Tightening this screw locks the tilt of a small milling accessory. It draws the tilting body against a fixed lug, and a loose lever sliding through its head turns it.

Distances run inwards from the face the head presses on:
- 0 to 1.2 mm: hardened washer, 8 x 14 mm.
- 1.2 to 3.2 mm: scale plate, 8.4 mm hole.
- 3.2 to 18.2 mm: lug, with an 8.4 mm wide arc slot in which the screw travels.
- From 18.2 mm: cast-iron body, tapped M8 x 1.25, 15 mm deep.
- Lever: 6.5 mm shank with a 7.5 mm grip. It must slide freely and pass over the scale, from which a dowel stands out 0.5 mm.
- The hand gives 8 N m; the pull needed is 5 kN.
- Tightened many times a day, in oil and swarf.
- 1,500 a year.

Daily tightening to 5 kN puts 5,000 / 36.6 = 137 MPa in an M8 thread, before twist. The lever also bears hard in its hole, so I turn the piece in one from 42CrMo4 bar and blacken it.

The stem is 31 mm long. Past the 18.2 mm stack that leaves 12.8 mm in the iron, about one and a half diameters, and 2.2 mm short of the end of the thread, so the screw cannot bottom before it clamps.

The head is 14 mm across, like the washer, and 13 mm high. Its 6.6 mm cross hole gives the shank 0.1 mm to slide. The hole's centre is 6 mm up, which holds the 7.5 mm grip 2.25 mm above the washer and well clear of the dowel. Both ends of the head are chamfered 1 mm for the hand.

CAD program (CadQuery, mm):

```python
"""Clamp screw."""

import cadquery as cq

CLAMP_D = 8
CLAMP_HUB_D = 14
CLAMP_HUB_L = 13
CLAMP_L = 31
LEVER_Z = 6
SHANK_HOLE = 6.6

shank = cq.Workplane("XY").circle(CLAMP_D / 2).extrude(-CLAMP_L).faces("<Z").edges().chamfer(0.8)
hub = cq.Workplane("XY").circle(CLAMP_HUB_D / 2).extrude(CLAMP_HUB_L).edges("%CIRCLE").chamfer(1)
lever_hole = (
    cq.Workplane("YZ", origin=(0, 0, LEVER_Z))
    .circle(SHANK_HOLE / 2)
    .extrude(CLAMP_HUB_D, both=True)
)

screw = hub.union(shank).cut(lever_hole)

result = screw
```
